A fixed steel tube carries the cables up through the turning first axis of a robot arm. Each of its two mouths needs a lining so that the cable bundle, 22 mm thick and moving through ±170°, never rubs on steel.

From the mouth inward, the tube's bore is 45 mm. A groove 46 mm in diameter begins 8.8 mm inside and is 4 mm wide. The tube is 50 mm outside, and it is pushed through a 50 mm shaft seal with the linings already in place. Leave at least 35 mm free for threading plugs and wires.

The lining must not work loose as the cables pull on it, and it cannot be reached once the arm is built. Some grease may be about. 300 a year.

Cables slide on it for years without oil, so it is acetal, turned from tube.

The shank is 45.1 mm, a light press in the 45 mm bore. A press alone may relax in plastic, so the shank ends in a bead of 45.7 mm, 3 mm wide, with a square back. It snaps into the groove 9 to 12 mm inside the mouth, and a pull on the cables then bears on that shoulder. Passing the bore squeezes the bead by 0.7 in 45 mm, about 1.6%, and a 0.7 mm chamfer leads it in.

A collar 3 mm thick covers the tube's steel edge. At 49 mm it stays inside the tube's outside diameter, so it passes the seal. The 39 mm bore leaves a shank wall of about 3 mm, and its ends are chamfered for the cables.

CAD program (CadQuery, mm):

```python
"""Tube bush."""

import cadquery as cq

J1_TUBE = (50, 45, 76, 4, 128)  # outside, bore, flange, its thickness, length
TUBE_BUSH = (39, 3, 12)
BUSH_PRESS, BUSH_LEAD = 0.1, 0.7
BEAD_H = 0.35
BEAD_W = 3


def snap_bush(bush, tube_bore, collar):
    """Its shank is pressed into the tube, and ends in a bead with a square back."""
    bore, thick, long = bush
    bore_r, collar_r = bore / 2, collar / 2
    bead_r = tube_bore / 2 + BEAD_H
    shank_r = (tube_bore + BUSH_PRESS) / 2
    lead = BUSH_LEAD
    outline = [
        (bore_r + lead, -long),
        (bead_r - lead, -long),
        (bead_r, -long + lead),
        (bead_r, BEAD_W - long),
        (shank_r, BEAD_W - long),
        (shank_r, 0),
        (collar_r - lead, 0),
        (collar_r, lead),
        (collar_r, thick - lead),
        (collar_r - lead, thick),
        (bore_r + lead, thick),
        (bore_r, thick - lead),
        (bore_r, -long + lead),
    ]
    return cq.Workplane("XZ").polyline(outline).close().revolve(360, (0, 0), (0, 1))


result = snap_bush(TUBE_BUSH, J1_TUBE[1], J1_TUBE[0] - 1)
```
